- Carries the brand's mark on the front of a pool robot.
- Sits in a round-ended recess of 45.3 x 13.3 mm in an ASA shell. The recess has a flat floor, 1.2 mm below the skin at its centre. Its walls run straight along the robot's travel; the floor leans back at the top, 11 degrees off square to them.
- No load beyond knocks against pool walls and rubbing in the carton.
- Must not come off or let its mark wear away in sun and chlorinated water.
- The recess is blind, so nothing can be reached through it from behind.
- 20,000 a year.

The same plastic as the shell, ASA, allows an ultrasonic weld from the front, with no glue, screws or holes through the wall. Two ridges, 0.3 mm high and 35 mm long, stand on the back and melt into the recess floor.

The outline is 45 x 13 mm, 0.15 mm clear all round at the recess floor. At the skin the gap is about 0.1 mm above the badge and 0.5 mm below it, since the recess's walls lean. The badge goes in along those walls, not square to the floor. At 2 mm thick the badge stands 0.8 mm proud at its centre. Its flanks are only 8 degrees off upright, which frees it from the mould but would leave a sharp step that a wall can catch. So the outer front edge has a round of 0.5 mm, and a wall slides over it. The field for the mark lies 0.4 mm below a 1.5 mm border, 1.1 mm of it flat, which takes the rubbing. A printed mark would fade in sun and chlorinated water, so the mark is moulded in, raised 0.2 mm in the same ASA. There is no ink to fade, and the mark still lies 0.2 mm below the border. The brief doesn't give the brand's artwork, so three plain strokes hold its place in the model. The lead engineer must supply the artwork before the mould is cut: within 36 x 7 mm, with no line or gap under 0.6 mm. It is injection moulded, gated at one end, away from the field.

The part in build123d (millimetres):

```python
"""Badge."""

from build123d import *

CUT = Mode.SUBTRACT
SIDES = (-1, 1)
RIDGE_H = 0.3  # the energy director of an ultrasonic weld: a ridge of 90 degrees that melts into the other piece
BADGE_L = 45
BADGE_H = 13
BADGE_T = 2
BADGE_BORDER = 1.8
EDGE_R = 0.5  # lets a pool wall slide over the badge
MARK_H = 0.2  # half the field's depth, so that the border shields the mark


def outline(points, plane=Plane.XZ):
    """A flat face through points of a plane."""
    return Face(Wire.make_polygon([plane.from_local_coords(p) for p in points]))


def ridge(points, z=0, way=1):
    """An energy director on a weld face at z, along a straight or smooth line through (x, y) points."""
    sections = []
    for k, point in enumerate(points):
        along = Vector(points[min(k + 1, len(points) - 1)]) - Vector(points[max(k - 1, 0)])
        plane = Plane((*point, z), x_dir=(0, 0, way), z_dir=along)
        sections.append(outline([(-0.1, -RIDGE_H - 0.1), (RIDGE_H, 0), (-0.1, RIDGE_H + 0.1)], plane).outer_wire())
    return Solid.make_loft(sections)


with BuildPart() as badge:
    with BuildSketch():
        SlotOverall(BADGE_L, BADGE_H)
    extrude(amount=BADGE_T, taper=8)
    fillet(badge.edges().group_by(Axis.Z)[-1], EDGE_R)
    with BuildSketch(Plane.XY.offset(BADGE_T)):
        SlotOverall(BADGE_L - 2 * BADGE_BORDER, BADGE_H - 2 * BADGE_BORDER)
    extrude(amount=-0.4, taper=8, mode=CUT)
    with BuildSketch(Plane.XY.offset(BADGE_T - 0.4)):  # the brand's artwork takes the place of these strokes
        with Locations((-5, 2.2), (0, 0), (5, -2.2)):
            SlotOverall(20, 1.2)
    extrude(amount=MARK_H, taper=8)
    add([ridge([(end * (BADGE_L / 2 - 5), side * BADGE_H / 4) for end in SIDES], 0, -1) for side in SIDES])

result = badge.part
```
